Hold a cache battery above the memory of a server card. A hand must be able to change the pack without tools.

Datum: front left corner of the board's top face; x right, y back, z up, in mm.

- Pack: 36.4 × 45 × 4.6, 15 g, flat, centred at (75, 42). Its lead leaves at the rear, near x = 88, and plugs in below.
- Board: 2 thick, 66 deep. Edge notches 5.6 wide: front at x = 59.9 and 82.6, 1.55 deep; rear at x = 74.4, 1.35 deep. Holes of 2.2 at (58, 23.5) and (92, 23.5). Bare board round them all.
- Parts below reach z = 4. There is 3.6 free under the board.
- A heat sink fills x below 54. Its arm lies at y = 3 to 15.5, up to z = 5.8, with tall fins except at x = 54 to 65 and 77 to 88, where it starts at y = 4.7.

Any plastic must be UL 94 V-0; 200,000 a year.

One PC-ABS V0 moulding does the whole job, with walls of about 1.3 mm. The tray's floor lies at z = 6.5 mm, and two keels below it, which stiffen the latch, end at 4.3 mm, clear of the parts.

Two straps cross the sink's arm through the gaps in its fins. Their legs stand on the board and hook 0.9 mm under its front edge; webs make them stiff. At the rear, a springy latch catches 0.7 mm. Two props carry the tray and put 1.3 mm spigots into the holes, so it can't slide off its hooks. Tilting the carrier by 3.5° lifts them 23.5 × sin 3.5° = 1.4 mm, which frees them.

The pack tucks under two front lips and snaps past two side clips that cover it by 0.7 mm. Their springs are the side walls, slit free of the floor. Four ribs centre the pack, and the rear wall is bevelled for a fingernail. Windows in the floor let the mould form lips and latch.

The part in CadQuery (millimetres):

```python
"""Battery carrier."""

from math import cos, radians, sin, tan
import cadquery as cq

DRAFT = 0.6
BOARD_T = 2
NOTCH_DEPTH = 1.55
TIGHT, LOOSE, PLAY = 0.04, 0.05, 0.3
TRAY_X, TRAY_W, TRAY_FRONT, TRAY_REAR = 75, 39.8, 17.7, 66.2
TRAY_Z, TRAY_TOP, WALL, FLOOR_T, TRAY_R, INSIDE_R = 6.5, 14.1, 1.3, 1.3, 1, 0.4
FLOOR_TOP = TRAY_Z + FLOOR_T
STRAPS, STRAP_R = [(59.9, 9.6), (82.6, 10)], 1.6
TAB_W, TAB_T, TAB_Z = 4.8, 1.15, -3.5
HOOK, HOOK_Z, LAND = 0.9, -BOARD_T - 0.2, 0.25  # under the board
LATCH_X, LATCH_W, LATCH_KNEE = 74.4, 13, 2.2  # at the rear
LATCH_HOOK, LATCH_Z = 0.7, -3.9  # the latch's longer nose rides over the board's edge
LIPS_X, LIP_W, LIP, PRY_BEVEL = (68.7, 82), 5.6, 3, 0.6
CLIP_Y, CLIP_W, CLIP_SLOT, CLIP_T, CLIP_REACH = 60.2, 4.6, 1.3, 1.1, 2.4
CLIP_ROOT, CLIP_NOTCH_Z, CLIP_WINDOW = 54.5, 11, 1.8  # behind its root the side wall is free of the floor, as the clip's spring
WINDOW, WINDOW_EXTRA = 3, 0.4  # floor windows at the lips and the latch
PROPS_AT, PROP_W, PROP_T = [(TRAY_X - 17, 23.5), (TRAY_X + 17, 23.5)], 4, 1  # under the tray
SPIGOT_D = 2
SPIGOT_L = 1.3
WEBS_X, WEB_T, STRAP_WEB = (STRAPS[0][0] + 3.1, STRAPS[1][0] - 3.1), 1.25, 3.8  # a web stiffens each strap and its leg
KEEL_X, KEEL_FRONT, KEEL_Z = 5.5, 24, 4.3  # two keels under the floor stiffen the latch
GRIPS_Y, GRIP_R = (26, 46), 0.6  # ribs on the side walls centre the pack and grip it
PACK_W = 36.4
PACK_T = 4.6
PACK_AT = (TRAY_X, (TRAY_FRONT + TRAY_REAR) / 2)
PRY_W = 8
LIP_Z = FLOOR_TOP + PACK_T + 0.1
LEAD_X = 87
LEAD_GAP = 9.6
LEAD_SILL = 9.5


def drafted(centre, size, start, end, draft=DRAFT):
    """A moulded block that narrows from the height start to the height end."""
    plane = cq.Plane(origin=(*centre, start), xDir=(1, 0, 0), normal=(0, 0, end - start))
    return cq.Workplane(plane).rect(*size).extrude(abs(end - start), taper=draft)


def carrier_hollows():
    """The room under the straps, and the floor windows that form the lips and free the clips' walls."""
    hollows = drafted((TRAY_X, (WALL + TRAY_FRONT) / 2), (TRAY_W + 2 * WALL, TRAY_FRONT - WALL), TRAY_Z, TRAY_TOP - WALL)
    for x in LIPS_X:
        hollows = hollows.union(drafted((x, TRAY_FRONT + CLIP_T + WINDOW / 2), (LIP_W + WINDOW_EXTRA, WINDOW), TRAY_Z, LIP_Z))
    end = CLIP_Y + (CLIP_W + CLIP_SLOT) / 2
    for side in (-1, 1):
        x = TRAY_X + side * (TRAY_W - 2 * CLIP_T - CLIP_WINDOW) / 2
        hollows = hollows.union(drafted((x, (CLIP_ROOT + end) / 2), (CLIP_WINDOW, end - CLIP_ROOT), TRAY_Z, LIP_Z))
    return hollows


def latch_window():
    """The floor window through which the mould forms the latch's hook."""
    return drafted((LATCH_X, TRAY_REAR - WALL - WINDOW / 2), (TAB_W + WINDOW_EXTRA, WINDOW), TRAY_TOP, HOOK_Z)


def carrier_leg(width, hook, tip):
    """It stands on the board, its tab passes a notch, and its hook points to +y. Origin: outer face, on the board."""
    leg = drafted((0, WALL / 2), (width, WALL), TRAY_Z, 0)
    if width == LATCH_W:
        leg = leg.edges("<Z").edges("|Y").chamfer(LATCH_KNEE)
    back = [(WALL + (TRAY_TOP - z) * tan(radians(DRAFT)), z) for z in (HOOK_Z, TRAY_Z)]
    nose = (
        cq.Workplane("YZ")
        .polyline([(WALL / 2, TRAY_Z), (WALL / 2, tip), (TAB_T, tip), (NOTCH_DEPTH + hook, HOOK_Z - LAND), (NOTCH_DEPTH + hook, HOOK_Z), *back])
        .close()
        .extrude(TAB_W / 2 - LOOSE, both=True)
    )
    return leg.union(drafted((0, WALL / 2), (TAB_W, TAB_T), 0, tip)).union(nose)


def carrier_prop():
    """Crossed ribs stand on the board under the tray; their spigot keeps the carrier from sliding off its hooks."""
    draft = radians(DRAFT)
    tip_r = SPIGOT_D / 2 - (TRAY_Z + SPIGOT_L) * tan(draft)
    prop = (
        cq.Workplane("XZ")
        .polyline([(0, TRAY_Z), (SPIGOT_D / 2, TRAY_Z), (tip_r + PLAY * sin(draft), PLAY * cos(draft) - SPIGOT_L),
                   (tip_r - PLAY, -SPIGOT_L), (0, -SPIGOT_L)])
        .close()
        .revolve(360, (0, 0, 0), (0, 1, 0))
    )
    for size in (PROP_W, PROP_T), (PROP_T, PROP_W):
        prop = prop.union(drafted((0, 0), size, TRAY_Z, 0))
    return prop


def strap_web():
    """It fills the corner of a strap, beside the hook, and runs out down the leg."""
    return (
        cq.Workplane("YZ")
        .polyline([(WALL / 2, 0), (WALL + PLAY, 0), (STRAP_WEB, TRAY_Z), (TRAY_FRONT + WALL / 2, TRAY_Z), (TRAY_FRONT + WALL / 2, TRAY_TOP - WALL / 2),
                   (WALL / 2, TRAY_TOP - WALL)])
        .close()
        .extrude(WEB_T, both=True)
        .intersect(drafted((0, TRAY_FRONT / 2), (WEB_T, 2 * TRAY_FRONT), TRAY_TOP - WALL / 2, 0, 0.5))
    )


length, left = TRAY_REAR - TRAY_FRONT, TRAY_X - TRAY_W / 2

# Two straps and the tray
carrier = (
    cq.Workplane("XY", origin=(*PACK_AT, TRAY_Z))
    .placeSketch(cq.Sketch().rect(TRAY_W, length).vertices().fillet(TRAY_R))
    .extrude(TRAY_TOP - TRAY_Z, taper=DRAFT)
)
for x, width in STRAPS:
    strap = drafted((x, TRAY_FRONT / 2 + WALL), (width, TRAY_FRONT + 2 * WALL), TRAY_Z, TRAY_TOP)
    carrier = carrier.union(strap.edges(">Z").edges("<Y").fillet(STRAP_R))
inside = drafted(PACK_AT, (TRAY_W - 2 * WALL, length - 2 * WALL), TRAY_TOP, FLOOR_TOP)
carrier = carrier.cut(inside.edges("not >Z").fillet(INSIDE_R))
carrier = carrier.cut(carrier_hollows()).cut(latch_window())

# A notch before each clip and a slot behind it; the lead leaves over a sill in the rear wall
for side, bottom in (-1, CLIP_NOTCH_Z), (1, TRAY_Z):
    for x in (left, left + TRAY_W):
        carrier = carrier.cut(drafted((x, CLIP_Y + side * (CLIP_W + CLIP_SLOT) / 2), (2 * (CLIP_T + CLIP_WINDOW), CLIP_SLOT), TRAY_TOP, bottom))
carrier = carrier.cut(drafted((LEAD_X, TRAY_REAR), (LEAD_GAP, 3 * WALL), TRAY_TOP, LEAD_SILL))

# The rear wall is bevelled where a fingernail lifts the pack
carrier = carrier.cut(
    cq.Workplane("XY")
    .box(PRY_W, PRY_BEVEL, PRY_BEVEL)
    .rotate((0, 0, 0), (1, 0, 0), 45)
    .translate((TRAY_X, TRAY_REAR - WALL, TRAY_TOP))
)

# Clips and lips over the pack
clip = (
    cq.Workplane("XZ", origin=(0, CLIP_Y, 0))
    .polyline([(left + WALL / 2, LIP_Z), (left + CLIP_REACH, LIP_Z), (left + CLIP_REACH, LIP_Z + LAND), (left + WALL, TRAY_TOP),
               (left + WALL / 2, TRAY_TOP)])
    .close()
    .extrude(CLIP_W / 2, both=True)
)
carrier = carrier.union(clip).union(clip.mirror("YZ", (TRAY_X, 0, 0)))
for x in LIPS_X:
    carrier = carrier.union(drafted((x, TRAY_FRONT + (CLIP_T + LIP) / 2), (LIP_W, LIP - CLIP_T), LIP_Z, TRAY_TOP))
grips = (
    cq.Workplane("XY", origin=(TRAY_X, 0, FLOOR_TOP))
    .pushPoints([(side * ((PACK_W - TIGHT) / 2 + GRIP_R), y) for y in GRIPS_Y for side in (-1, 1)])
    .circle(GRIP_R)
    .extrude(PACK_T / 2)
)
carrier = carrier.union(grips)

# Webs in the straps and keels under the floor
for x in WEBS_X:
    carrier = carrier.union(strap_web().translate((x, 0, 0)))
for x in (LATCH_X - KEEL_X, LATCH_X + KEEL_X):
    carrier = carrier.union(drafted((x, (KEEL_FRONT + TRAY_REAR - WALL / 2) / 2), (WEB_T, TRAY_REAR - WALL / 2 - KEEL_FRONT), TRAY_Z, KEEL_Z))

# Two props, two legs in front and the latch at the rear
for x, y in PROPS_AT:
    carrier = carrier.union(carrier_prop().translate((x, y, 0)))
for x, width in STRAPS:
    carrier = carrier.union(carrier_leg(width, HOOK, TAB_Z).translate((x, 0, 0)))
latch = carrier_leg(LATCH_W, LATCH_HOOK, LATCH_Z).rotate((0, 0, 0), (0, 0, 1), 180)
carrier = carrier.union(latch.translate((LATCH_X, TRAY_REAR, 0)))

result = carrier
```
